On a gantry cutter, track rollers hang from 12 mm plates, and this part fixes one roller that is not adjustable. Counting from the roller's outer face, the stack is: a roller 16 mm wide with a 12 mm bore, a spacer 14 mm long (17 mm outside, 10.2 mm bore), the plate with a 10 mm hole, a 2 mm washer and an M10 lock nut 11.4 mm high. The roller's inner ring is 19 mm across, and the ring around it turns. If one side of the gantry jams while the other still drives, the roller is pushed sideways with 1.9 kN at its mid-width. It must be possible to hold the part with a spanner while the nut is tightened. The machines take 1,800 of these a year and work in metal dust.

The stack sets the lengths: 16 + 14 + 12 + 2 + 11.4 = 55.4 mm, so the axle is 57 mm long under its head, with M10 at the end. I turn it from 17 mm hexagon C45, and the bar itself becomes the spanner head, 7 mm high.

The hexagon's corners reach 19.6 mm across, past the edge of the inner ring. A turned face of 16.5 mm, 0.5 mm high, bears on the inner ring alone and holds the corners off the turning one.

The journal is 11.98 mm in diameter and 15.7 mm long. It ends 0.3 mm inside the roller, so the nut clamps the inner ring through the spacer and not the shoulder. The jam load bends the joint by 1,900 x 22 = 42 N·m at the plate. With 15 kN in the nut, the spacer's face stays closed up to about 43 N·m. That is just enough, and it keeps most of the bending out of the 9.96 mm shank. Blackening protects it and hardly changes the fits.

The model, in build123d:

```python
"""Plain axle."""

import math
from build123d import *

LEAD_IN = 0.5
ROLLER_BORE = 12
AXLE_AF, AXLE_HEAD, AXLE_FACE = 17, 7, 16.5
AXLE_D = 10
AXLE_L = 57
AXLE_JOURNAL = 15.7
SLIP = 0.02
SHANK_SLIP = 0.04
Z = Vector(0, 0, 1)
FOOTED = (Align.CENTER, Align.CENTER, Align.MIN)


def facing(points, along):
    return Locations(*(Plane(Vector(*p), z_dir=along) for p in points))


def boss(points, along, d, length, mode=Mode.ADD):
    with facing(points, along):
        Cylinder(d / 2, length, align=FOOTED, mode=mode)


def outline(plane, points, radii=0.0):
    """A closed outline; radii is one radius for all corners, or one for each."""
    radii = radii if isinstance(radii, list) else [radii] * len(points)
    with BuildSketch(plane) as sketch:
        Polygon(*points, align=None)
        for radius in sorted(set(radii) - {0}):
            vertices = sketch.vertices()
            fillet([min(vertices, key=lambda v: math.dist((v.X, v.Y), p)) for p, r in zip(points, radii) if r == radius], radius)
    return sketch.sketch


def prism(plane, points, start, end, radii=0.0, mode=Mode.ADD):
    """An outline on Plane.YZ, XZ or XY, extruded from start to end along x, y or z."""
    along = Vector(*map(abs, plane.z_dir))
    extrude(outline(Plane(along * start, plane.x_dir, plane.z_dir), points, radii), end - start, along, mode=mode)


def hexagon(af, z0, z1, mode=Mode.ADD):
    reach = af / math.sqrt(3)
    prism(Plane.XY, [(reach * math.cos(k * math.pi / 3), reach * math.sin(k * math.pi / 3)) for k in range(6)], z0, z1, mode=mode)


def turned(profile, mode=Mode.ADD):
    """A profile of (radius, z), revolved about z."""
    revolve(outline(Plane.XZ, profile), Axis.Z, mode=mode)


offset = 0

journal, shank = (ROLLER_BORE - SLIP) / 2, (AXLE_D - SHANK_SLIP) / 2
with BuildPart() as part:
    hexagon(AXLE_AF, -AXLE_HEAD, -LEAD_IN)
    turned([(0, -LEAD_IN), (AXLE_FACE / 2, -LEAD_IN), (AXLE_FACE / 2, 0), (journal, 0), (journal, AXLE_JOURNAL - LEAD_IN),
            (journal - LEAD_IN * (not offset), AXLE_JOURNAL), (0, AXLE_JOURNAL)])
    boss([(0, offset, AXLE_JOURNAL)], Z, 2 * shank, AXLE_L - AXLE_JOURNAL)        # M10 at its end
    chamfer(part.edges().sort_by(Axis.Z)[-1], 1)

result = part.part
```
